Closes the battery bay in the belly of a toy quadcopter. A 10 g toy may hang from it.

- Datum: the bay's rim is z 0, z up into the bay; x toward the nose, y across.
- Opening: x −26 to 18, y ±13.2, in a box ±14.6 wide. A niche for leads adds x −28.5 to −26, y ±2.3.
- Front sill: from x 18, 1 mm deep below the rim. A pocket over it is open to x 20.1, y ±4.7.
- Threaded insert M1.6, 3 mm long, in the rim at (−28.6, −5.2).
- Battery: soft pouch, 43 × 25 × 8 mm, 15 g, pressed down by foam pads at y ±9. It warms at 3.6 A and needs air.
- Toy safety: opens only with a tool, and the screw stays with the door.
- Must survive a 1 m fall of the 138 g aircraft.
- 100,000 a year.

One screw is enough if the other end hooks in. A 9 mm wide tongue slides 1.6 mm over the front sill, and an ear at the rear meets the insert. ABS, injection moulded, 1 mm thick, lies flush with the sill.

The screw has to stay with the door. The ear has a boss 3.6 mm deep: first a 1 mm lip with a 1.3 mm hole, then a pocket 1.9 mm wide and 2.6 long. The M1.6 screw is waisted to 1.15 mm under its head. Its thread is driven through the lip once. After that the waist slides freely in the lip, the 2.4 mm of thread draws back into the pocket, and the screw cannot fall out.

The pouch rests on two ribs 1 mm high, directly under the foam pads, so the squeeze passes straight through. Between the ribs, four slots of 14 × 2 mm let air reach it. Tongue, ribs and pocket all draw from the inner face.

The part in FreeCAD (millimetres):

```python
"""Battery door. Its tongue slides over the sill, a captive screw holds its ear, and the cell lies on its ribs"""

import math
import FreeCAD as App
import Part
from FreeCAD import Vector

WALL = 0.9
BAY_REAR = -26
BAY_FRONT = 18
BOX_HALF = 14.6
DOOR_T, TONGUE_W, BAY_RIB, DOOR_SCREW = 1, 9, 9, (-28.6, -5.2)
LEAD_END, LEAD_HALF = -28.5, 2.3                # the niche in which the cell's leads rise
DOOR_LIP, DOOR_POCKET = (1.3, 1), (1.9, 2.6)    # diameter, length
DOOR_GRIP = DOOR_LIP[1] + DOOR_POCKET[1]


def post(x, y, root, tip, d, draft):
    """A round boss or cored hole along z, d across at its tip and drafted toward its root."""
    high = abs(tip - root)
    return Part.makeCone(d / 2 + high * math.tan(math.radians(draft)), d / 2, high, Vector(x, y, root), Vector(0, 0, tip - root))


def rod(x, y, z0, z1, d):
    return Part.makeCylinder(d / 2, abs(z1 - z0), Vector(x, y, min(z0, z1)))


def block(x0, x1, y0, y1, z0, z1):
    """A rib, pad or pocket along z."""
    return Part.makeBox(x1 - x0, y1 - y0, z1 - z0, Vector(x0, y0, z0))


def slot(x, length, width, z0, z1):
    """A round-ended slot along y, centred on y = 0."""
    r = width / 2
    y = length / 2 - r
    a, b = Vector(x + r, -y, z0), Vector(x + r, y, z0)
    c, d = Vector(x - r, y, z0), Vector(x - r, -y, z0)
    edges = [
        Part.LineSegment(a, b).toShape(),
        Part.Arc(b, Vector(x, y + r, z0), c).toShape(),
        Part.LineSegment(c, d).toShape(),
        Part.Arc(d, Vector(x, -y - r, z0), a).toShape(),
    ]
    return Part.Face(Part.Wire(edges)).extrude(Vector(0, 0, z1 - z0))


def screw_trap(x, y, seat):
    """The lip and the pocket that keep a door's screw, whose head bears at the height seat. The thread is driven through the lip once"""
    return [rod(x, y, seat, seat + DOOR_GRIP, DOOR_LIP[0]), rod(x, y, seat + DOOR_LIP[1], seat + DOOR_GRIP, DOOR_POCKET[0])]


plate = block(BAY_REAR - WALL, BAY_FRONT - 0.2, -BOX_HALF + 0.1, BOX_HALF - 0.1, -DOOR_T, 0)
corners = [e for e in plate.Edges if e.BoundBox.ZLength > DOOR_T / 2]
plate = plate.makeFillet(0.8, corners)
part = plate.multiFuse([
    block(LEAD_END - WALL, BAY_REAR, DOOR_SCREW[1], LEAD_HALF + WALL, -DOOR_T, 0),
    rod(*DOOR_SCREW, -DOOR_T, 0, 2.4 * 2),
]).removeSplitter()
for x in (-9, -3, 3, 9):
    part = part.cut(slot(x, 14, 2, -DOOR_T, 0))

part = part.fuse(post(*DOOR_SCREW, -DOOR_T / 2, -DOOR_GRIP, DOOR_POCKET[0] + 2, 2)).removeSplitter()
for hole in screw_trap(*DOOR_SCREW, -DOOR_GRIP):
    part = part.cut(hole)

ribs = [block(BAY_FRONT - 2.2, BAY_FRONT + 1.6, -TONGUE_W / 2, TONGUE_W / 2, 0, DOOR_T)]
for y in (BAY_RIB, -BAY_RIB):
    ribs.append(block(BAY_REAR + 4, BAY_FRONT - 2, y - 0.5, y + 0.5, 0, DOOR_T))

result = part.multiFuse(ribs).removeSplitter()
Part.show(result)
```
